This cover closes the top of a model loader's pump bay between hull sides 66 mm apart, and should look like a louvred engine cover with an exhaust stub held by an M3 screw from below. Its top follows the hull sides, which fall rearward at 9.5 degrees as far as a knee, and from there it must fall at 20.3 degrees to meet the top of the rear door; measured along the slopes from that knee, the rear door starts 24.9 mm behind, and ledges 6 mm wide inside the hull have M2 threads 6 and 13 mm ahead, 30 mm either side of the middle. The tilted cab, 0.25 kg, comes to rest on the front edge 18.6 mm ahead, with bolt heads standing out 1.1 mm at 27 mm either side, while three 2.5 mm hoses pass up at each side, 10 to 18 mm from the rear edge and 27 to 31 mm from the middle, and a 2 mm lead passes at the rear edge, 15 mm to the left; 200 are needed a year.

One bend of about 11 degrees gives both slopes, so a laser-cut blank of 1.5 mm mild steel is enough, and every opening comes with the cut. The sheet is stiff enough for the cab to rest on its front edge: even in the middle of the 60 mm between the screws, its 2.5 N would stress the 18.6 mm strip ahead of the knee to only about 5 MPa. Staff must lower the cab by hand, since a drop of a few centimetres could bend the edge.

At 65.4 mm wide it leaves 0.3 mm a side in the hull for paint. Four 2.2 mm holes match the ledges.

The hose openings are notches, open at the sides, 13 mm long and 8.7 mm deep with rounded corners. The cover can therefore be lifted off without undoing a hose. The lead has its own 3.5 mm notch, open to the rear for the same reason.

Both front corners are cut back 2 mm, so the cab lands on its wall and not on its bolt heads. Four slots of 12 × 1.8 mm make the louvres on the right; the exhaust's 3.2 mm hole is on the left.

The model, in OpenSCAD:

```openscad
// Engine cover, drawn in side view: x rearward, y up, z to the left from the middle. The knee is at x = 80, y = 109.5.

$fn = 96;
eps = 0.01;

SIDES = [-1, 1];

// The point at that distance and angle from another.
function polar(origin, length, angle) = origin + length * [cos(angle), sin(angle)];

// The direction from a to b, in degrees.
function bearing(a, b) = atan2(b[1] - a[1], b[0] - a[0]);

CLEAR_2 = 2.2;
CLEAR_3 = 3.2;
SHEET = 1.5;
HULL_IN = 33;
TOWER_TOP = [50, 114.5];
COVER_KNEE = [80, 109.5];
COVER_PATH = [[103, 101], COVER_KNEE, polar(TOWER_TOP, 11.8, bearing(TOWER_TOP, COVER_KNEE))];  // the tilted cab lies against its front edge
COVER_SCREWS = [6, 13];
LEDGE_WIDTH = 6;
COVER_CORNER = [2, 8.5];
EXHAUST_AT = [12, -12];
LOUVRES = [8, 12, 16, 20];
LEAD_NOTCH = -15;

// Points of an arc between two angles.
function arc(centre, r, from, to, steps = 8) =
    [for (i = [0:steps]) polar(centre, r, from + (to - from) * i / steps)];

// The section of a sheet with one bend to the left, that lies to the left of a path; radius is inside the bend.
module folded(path, t, radius) {
    before = bearing(path[0], path[1]);
    after = bearing(path[1], path[2]);
    turn = after - before;
    centre = polar(path[1], (radius + t) / cos(turn / 2), before + turn / 2 + 90);
    polygon(concat(
        [path[0]],
        arc(centre, radius + t, before - 90, after - 90),
        [path[2], polar(path[2], t, after + 90)],
        arc(centre, radius, after - 90, before - 90),
        [polar(path[0], t, before + 90)]
    ));
}

// The face of a bent sheet from a to b: x along it, y across, z out of the metal.
module facet(a, b) {
    translate([a[0], a[1], 0]) rotate([90, 0, bearing(a, b)]) children();
}

// Cuts a flat outline through the sheet.
module through_sheet() {
    translate([0, 0, -SHEET - eps]) linear_extrude(SHEET + 2 * eps) children();
}

module slot(length, width) {
    hull() for (side = SIDES) translate([side * (length - width) / 2, 0]) circle(d = width);
}

module rounded_rectangle(x, y, r) {
    offset(r = r) square([x - 2 * r, y - 2 * r], center = true);
}

module rear_openings() {
    for (y = LOUVRES) translate([11, -y]) slot(12, 1.8);
    for (side = SIDES) translate([13, side * HULL_IN]) rounded_rectangle(13, 18, 2.5);  // for the hoses
    translate([0, -LEAD_NOTCH]) slot(9, 3.5);
    translate([EXHAUST_AT[0], -EXHAUST_AT[1]]) circle(d = CLEAR_3);
}

module front_openings() {
    for (side = SIDES) {
        // clear of the tilted cab's bolts
        translate([norm(COVER_PATH[2] - COVER_PATH[1]), side * HULL_IN]) square(2 * COVER_CORNER, center = true);
        for (x = COVER_SCREWS) translate([x, side * (HULL_IN - LEDGE_WIDTH / 2)]) circle(d = CLEAR_2);
    }
}

difference() {
    linear_extrude(2 * (HULL_IN - 0.3), center = true) folded(COVER_PATH, SHEET, SHEET);
    facet(COVER_PATH[0], COVER_PATH[1]) through_sheet() rear_openings();
    facet(COVER_PATH[1], COVER_PATH[2]) through_sheet() front_openings();
}
```
